This is the back half of an RJ45 coupler's body; users also grip it to draw the coupler out. Take y from its port face toward the joint, and z up from the nose's edge beside the plug's tab.

The front half meets it at y 16.4, with a rim 17.4 wide from z -1.65 to 16.15. Each side of the rim has a gap 7.74 high and 4 deep, centred on z 7.25. From each gap a springy arm, 5.7 high, reaches in to y 12.4. The arms' outer faces are 14.85 apart, and each has a 0.6 barb whose catching face is at y 14.25.

Inside are a 13.8 square board, near face at y 16.2, and a contact holder and comb 12.1 wide between z 11.35 and 14.8. Below that the comb reaches down to z 10.3, 8.8 wide, and the holder's apron to z 8.3, 10 wide. Eight contacts run from the holder to the comb, and the tails of the front port's eight stand out of the board to y 15.4, at z 3 and 5. An IEC 60603-7 plug sits from z 3.3 and may pull with 50 N. V-0 plastic, 1,000,000 a year.

The arms already spring, so this half can stay rigid. It needs something to line the halves up and an edge for each barb.

Two tabs, 7.7 mm high and 3.9 mm long, enter the front half's gaps with 0.02 mm a side and act as spigots. A channel 6.1 mm high runs under each tab for the arm and breaks out as a window. The window's edge is at y 14.4, so the barb clears it by about 0.15 mm when the rims meet. The edge is raked by 3°, so a pull draws the barb further in. At 50 N the barbs bear 50 / (2 x 5.7 x 0.58) = 8 MPa.

I mould it in V-0 polycarbonate, drawn along y with 0.5° of draft. The windows form where core and cavity shut on each other, so the tool needs no slides. The nose keeps flat sides for the fingers.

The model, in FreeCAD:

```python
"""Rear housing."""

from math import radians, tan

import FreeCAD as App
import Part
from FreeCAD import Vector

NOSE_W, NOSE_H, EDGE_R, FACE_R = 14.5, 16, 0.3, 0.15  # keystone face
LENGTH, SEAM = 34, 17.6
DROP = 1.5  # the front half's nose lies this much lower
MID_Y, MID_Z = LENGTH / 2, (NOSE_H - DROP) / 2  # the rear port is the front one turned half round here
REAR_SEAM = LENGTH - SEAM
DRAFT, PLAY, SNUG = 0.5, 0.1, 0.02
SLOPE = tan(radians(DRAFT))
BAND_W, EAR_H, RAMP_L = 17.4, 1.9, 4.2
REAR_EAR = 10.6
TAB_H, TAB_L = 7.7, 3.9
NOTCH_H, NOTCH_MOUTH, NOTCH_END, WINDOW_Y = 6.1, 12.5, 14.4, 11.9
PORT_W, PORT_H, PORT_Z, PORT_Y, LEAD_IN = 11.9, 6.85, 3.3, 6, 0.3  # the drafted port has these sizes at PORT_Y
SLOT_W, NECK_W = 6.3, 4.06
FLOOR, CATCH_Z = 1.05, 1.85  # the floor rises to a full wall at the catches, and they with it
NECK_Z, NECK_RAMP = 0.3, 2.1  # the neck's floor falls away under the plug's tab, so that its shoulders spring fully behind the catches
CATCH_Y, STOP_Y, STOP_Z, STOP_GAP = 2.4, 8.5, 5.7, 7
WALL, POCKET_X, POCKET_Y, POCKET_W, POCKET_H = 1.3, 5.2, 4, 1.6, 1
WELL_W, WELL_Z, BAY_W, RAIL_Z, BAY_TOP = 9, 9.5, 12.2, 11.3, 14.8
FACE_WALL = 1.15  # before the comb
ROOM_Y = STOP_Y + WALL
BARB_H = 0.6
RAKE = tan(radians(3))  # of barb and window edge: a pull draws the barb further in
BARB_ROOM = 0.15  # the barb passes the window's edge by this when the rims meet
BARB_Y = LENGTH - NOTCH_END + BARB_ROOM + BARB_H * RAKE
ARM_FACE = NOSE_W / 2 + BARB_Y * SLOPE
BOARD_W = 13.8
BOARD_H = 13.8
BOARD_T = 1.6
PIP_X, PIP_Z, PIP_D, PIP_CRUSH = 6.55, 5, 0.6, 0.04  # crush pips on its seats give way to a thick board
BOARD_Y = MID_Y - BOARD_T / 2


def frustum(middle, *ends):
    """A solid along y between two rectangles centred on z = middle, each given as (y, width, height)."""
    (y0, w0, h0), (y1, w1, h1) = sorted(ends)
    return Part.makeWedge(
        -w0 / 2, y0, middle - h0 / 2, middle - h1 / 2, -w1 / 2,
        w0 / 2, y1, middle + h0 / 2, middle + h1 / 2, w1 / 2,
    )


def block(width, z0, z1, wide_end, narrow_end, at=None, radius=0):
    """A block along y with draft, which has these sizes at y = at (its narrow end if left out)."""
    grow = 2 * SLOPE * abs(wide_end - (narrow_end if at is None else at))
    inset = abs(wide_end - narrow_end) * SLOPE
    middle = (z0 + z1) / 2
    wide_w, wide_h = width + grow, z1 - z0 + grow
    narrow_w, narrow_h = wide_w - 2 * inset, wide_h - 2 * inset
    if not radius:
        return frustum(middle, (wide_end, wide_w, wide_h), (narrow_end, narrow_w, narrow_h))

    # a cross of two blocks, with a quarter of a cone in each corner
    core_w, core_h = wide_w - 2 * radius, wide_h - 2 * radius
    tall = frustum(middle, (wide_end, core_w, wide_h), (narrow_end, core_w, narrow_h))
    broad = frustum(middle, (wide_end, wide_w, core_h), (narrow_end, narrow_w, core_h))
    corners = []
    for side in (-1, 1):
        for up in (-1, 1):
            x, z = side * core_w / 2, middle + up * core_h / 2
            start = Vector(x, wide_end, z)
            profile = Part.makePolygon([
                start,
                Vector(x + side * radius, wide_end, z),
                Vector(x + side * (radius - inset), narrow_end, z),
                Vector(x, narrow_end, z),
                start,
            ])
            corners.append(Part.Face(profile).revolve(start, Vector(0, -side * up, 0), 90))
    return tall.multiFuse([broad] + corners).removeSplitter()


def prism(points, reach):
    """An outline of (y, z) points, extruded this far to both sides."""
    outline = [Vector(-reach, y, z) for y, z in points]
    return Part.Face(Part.makePolygon(outline + outline[:1])).extrude(Vector(2 * reach, 0, 0))


def about_middle(height):
    """The lower and upper z of what is centred between the two noses."""
    return MID_Z - height / 2, MID_Z + height / 2


def port():
    """The room for the plug: a stepped mouth as deep as the catches, the body's room, and the nose's between two stops."""
    ceiling = PORT_Z + PORT_H
    return block(PORT_W, PORT_Z, ceiling, 0, CATCH_Y, at=PORT_Y).multiFuse([
        block(SLOT_W, CATCH_Z, STOP_Z, 0, CATCH_Y, at=PORT_Y),
        block(NECK_W, FLOOR, STOP_Z, 0, CATCH_Y, at=PORT_Y),
        block(PORT_W, PORT_Z, ceiling, CATCH_Y, STOP_Y, at=PORT_Y),
        block(PORT_W, STOP_Z, ceiling, STOP_Y, ROOM_Y, at=PORT_Y),
        block(STOP_GAP, PORT_Z, ceiling, STOP_Y, ROOM_Y, at=PORT_Y),
    ]).removeSplitter()


def face_wires(body):
    """The wires of the face at the front, from the smallest to the largest."""
    front = min(body.Faces, key=lambda face: face.CenterOfMass.y)
    return sorted(front.Wires, key=lambda wire: wire.BoundBox.DiagonalLength)


def shell(seam, ear, waist_y, waist_h, waist_end):
    """The nose with its port, and its half of the band with four ears round a waist that is open toward the face."""
    low, high = about_middle(waist_h)
    opening, foot = (waist_end - waist_y) * SLOPE, -DROP - seam * SLOPE
    waist = prism(
        [(ear, EAR_H), (waist_y, low - opening), (waist_end, low),
         (waist_end, high), (waist_y, high + opening), (ear, NOSE_H - EAR_H)],
        BAND_W,
    )
    # ramp to the other nose's level
    ramp = prism([(ear, -ear * SLOPE), (ear, foot), (ear + RAMP_L, foot)], BAND_W)
    body = block(BAND_W, foot, NOSE_H + seam * SLOPE, seam, ear, at=seam, radius=EDGE_R)
    body = body.cut(waist).cut(ramp)
    body = body.fuse(block(NOSE_W, 0, NOSE_H, seam, 0, radius=EDGE_R)).removeSplitter()
    body = body.cut(port()).removeSplitter()
    mouth = face_wires(body)[0]
    body = body.makeChamfer(LEAD_IN, mouth.Edges)
    rim = face_wires(body)[-1]
    body = body.makeFillet(FACE_R, rim.Edges)
    # the neck's sloping floor
    neck = prism([(0, NECK_Z), (NECK_RAMP, FLOOR), (0, FLOOR)], NECK_W / 2)
    return body.cut(neck)


def inside(seam):
    """The rooms that open toward the joint."""
    (foot, head), (low, high) = about_middle(BOARD_H + 2 * PLAY), about_middle(NOTCH_H - 2 * PLAY)
    rooms = [
        block(SLOT_W, FLOOR, PORT_Z + LEAD_IN, seam, CATCH_Y),  # for the plug's latch
        block(WELL_W, WELL_Z, RAIL_Z + WALL, seam, FACE_WALL),  # for the contacts, between two rails
        block(BAY_W, RAIL_Z, BAY_TOP, seam, FACE_WALL, at=CATCH_Y, radius=EDGE_R),  # for the holder's runners
        block(BAY_W, FLOOR, RAIL_Z + WALL, seam, ROOM_Y, at=CATCH_Y, radius=EDGE_R),  # for its apron, and the other port's tails
    ]
    pocket = block(POCKET_W, FLOOR, FLOOR + POCKET_H, ROOM_Y, POCKET_Y, at=CATCH_Y, radius=EDGE_R)
    for x in (-POCKET_X, POCKET_X):  # keep the walls under the port even
        rooms.append(pocket.translated(Vector(x, 0, 0)))
    for z0, z1 in ((foot, low), (high, head)):  # seats for the board's corners
        rooms.append(block(BOARD_W + 2 * PLAY, z0, z1, seam, BOARD_Y - PLAY))
    space = rooms[0]
    for room in rooms[1:]:
        space = space.fuse(room).removeSplitter()
    for x in (-PIP_X, PIP_X):
        for z in (MID_Z - PIP_Z, MID_Z + PIP_Z):
            pip = Part.makeCone(
                PIP_D / 2, PIP_D / 4, PLAY + PIP_CRUSH,
                Vector(x, BOARD_Y - PLAY, z), Vector(0, 1, 0),
            )
            space = space.cut(pip)
    return space


def arm_channel(height=NOTCH_H, end=WINDOW_Y):
    """The way of the hook arms under the tabs; it breaks out as a window in each notch."""
    return block(2 * (ARM_FACE + SNUG), *about_middle(height), REAR_SEAM + TAB_L, end, at=NOTCH_END)


# raked edges for the barbs
edge, outer = ARM_FACE + SNUG, BAND_W / 2
bottom = MID_Z - NOTCH_H / 2
raked_edge = Part.Face(Part.makePolygon([
    Vector(edge, NOTCH_END, bottom),
    Vector(outer, NOTCH_END, bottom),
    Vector(outer, NOTCH_END + (outer - edge) * RAKE, bottom),
    Vector(edge, NOTCH_END, bottom),
])).extrude(Vector(0, 0, NOTCH_H))

tabs = block(BAND_W, *about_middle(TAB_H), REAR_SEAM, REAR_SEAM + TAB_L, at=REAR_SEAM)  # the spigots of the joint
tabs = tabs.cut(arm_channel(NOSE_H, REAR_SEAM))
housing = tabs.fuse(shell(REAR_SEAM, REAR_EAR, NOTCH_MOUTH, NOTCH_H + 2 * PLAY, NOTCH_END)).removeSplitter()
housing = housing.cut(inside(REAR_SEAM)).removeSplitter()
housing = housing.cut(arm_channel()).removeSplitter()
housing = housing.cut(raked_edge).cut(raked_edge.mirror(Vector(0, 0, 0), Vector(1, 0, 0)))

result = housing.removeSplitter()
Part.show(result)
```
